- This piece stiffens the upper edge of half an arch in a welded lifting frame. The arch steadies a hung vehicle.
- Datum: the centre of the edge's arc, on the frame's centreline.
- Web: aluminium, 12 mm thick, with a 336 mm outer radius. It is 143 mm deep at the centreline and has a large opening, so its edges carry the bending.
- Inboard end: a spine plate, whose face is 10 mm from the centreline.
- Outboard end: a 90 mm tube centred 282 mm out and 162 mm up, with a weld bead round it.
- Load: 3.6 kN up on the half arch, as far as 250 mm from the spine.
- Salt spray on deck. Twenty-four a year.

The load bends the half arch with 3.6 kN × 0.25 m = 0.9 kN m. Over 143 mm of depth this strip carries about 6.3 kN. At 90 × 8 mm that is 9 MPa, so there is ample margin for the strength that welding takes from 5052-H32. The width also braces the thin web sideways.

A strip about 295 mm long is laser-cut and rolled to a 336 mm inner radius, to lie on the web's edge. Rolling stretches its outer face by only 8 / 680 = 1.2%, which this alloy takes cold.

It sweeps 49.7°. The inboard end stops about 0.5 mm from the spine, a gap for fitting up. The outboard end stops some 6 mm short of the tube, clear of the bead there. One shape serves all four half arches.

CAD program (CadQuery, mm):

```python
"""Top flange."""

import cadquery as cq

ARCH_W = 90
ARCH_TOP = (718, 336)
FLANGE_T = 8


def rolled_flange(radius, start, sweep, width=ARCH_W, t=FLANGE_T):
    """A strip rolled about Z; angles from +X."""
    return (
        cq.Workplane("XZ")
        .moveTo(radius + t / 2, 0)
        .rect(t, width)
        .revolve(sweep, (0, 0, 0), (0, 1, 0))
        .rotate((0, 0, 0), (0, 0, 1), start)
    )


TOP_FLANGE_ARC = (38.5, 49.7)

result = rolled_flange(ARCH_TOP[1], *TOP_FLANGE_ARC)
```
